A parts washer's tub is emptied by gravity through a threaded port under its floor, and this part is that port; we build 10,000 washers a year and have almost no hand welders. The floor is 1.21 mm steel with a 20 mm hole, and nothing may stand above its inner face, or cleaner stays behind. From below, the port takes a bought G1/4 plug with a 15 mm shank and a 22 mm flange, over a nitrile ring 18 x 13.2 mm and 2 mm thick that should be squeezed by a fifth; users take the plug out often, tighten it to about 6 N m, and expect 38 litres of water-based cleaner to run out within half an hour.

The joint to the floor has to be liquid-tight without a hand weld, so the boss carries its own weld projection. A 45 degree cone meets the edge of the 20 mm hole all round, and one press stroke welds the full ring. The cone sinks in 0.6 mm. That brings the shoulder up against the floor and the 19.7 mm pilot flush with the inner face, so no lip holds cleaner back.

It is turned from weldable S235 bar, 25 mm in diameter and 14 mm from the floor's underside to the seal face before welding. That leaves 13 mm of G1/4 thread, nearly ten turns, for a plug that comes out often.

The seal lies in a recess 20 mm wide and 1.6 mm deep. The plug's flange stops on the metal round it, so the 2 mm ring is always squeezed by 20%, however hard the user tightens. Squeezed, it spreads to about 19 mm and still fits. I expect about 14 minutes of running to empty the tub, still to be tested.

The model, in OpenSCAD:

```openscad
/* Drain boss. G1/4 port. The plug seats on metal, and the recess sets the seal's squeeze. The cone is the weld's ring projection:
it meets the hole's edge all round, and sinks in until the pilot is flush with the floor; drawn before it sinks */

$fn = 96;

SHEET = 1.21;
G14 = 13.16;
BOSS_D = 25;
BOSS_H = 14;
BOSS_PILOT = 19.7;
DRAIN_HOLE = 20;
PROJECTION = 0.6;
PROJECTION_D = DRAIN_HOLE + 2 * PROJECTION;
PILOT_PLAY = (DRAIN_HOLE - BOSS_PILOT) / 2;
SEAL_RECESS = 20;
SEAL_SET = 1.6;
eps = 0.01;

difference() {
    rotate_extrude()
        polygon([
            [0, -BOSS_H],
            [BOSS_D / 2, -BOSS_H],
            [BOSS_D / 2, -PROJECTION],
            [PROJECTION_D / 2, -PROJECTION],
            [BOSS_PILOT / 2, PILOT_PLAY],
            [BOSS_PILOT / 2, SHEET - PROJECTION],
            [0, SHEET - PROJECTION]
        ]);

    translate([0, 0, -BOSS_H - eps]) {
        cylinder(d = G14, h = BOSS_H + SHEET - PROJECTION + 2 * eps);
        cylinder(d = SEAL_RECESS, h = SEAL_SET + eps);
    }
}
```
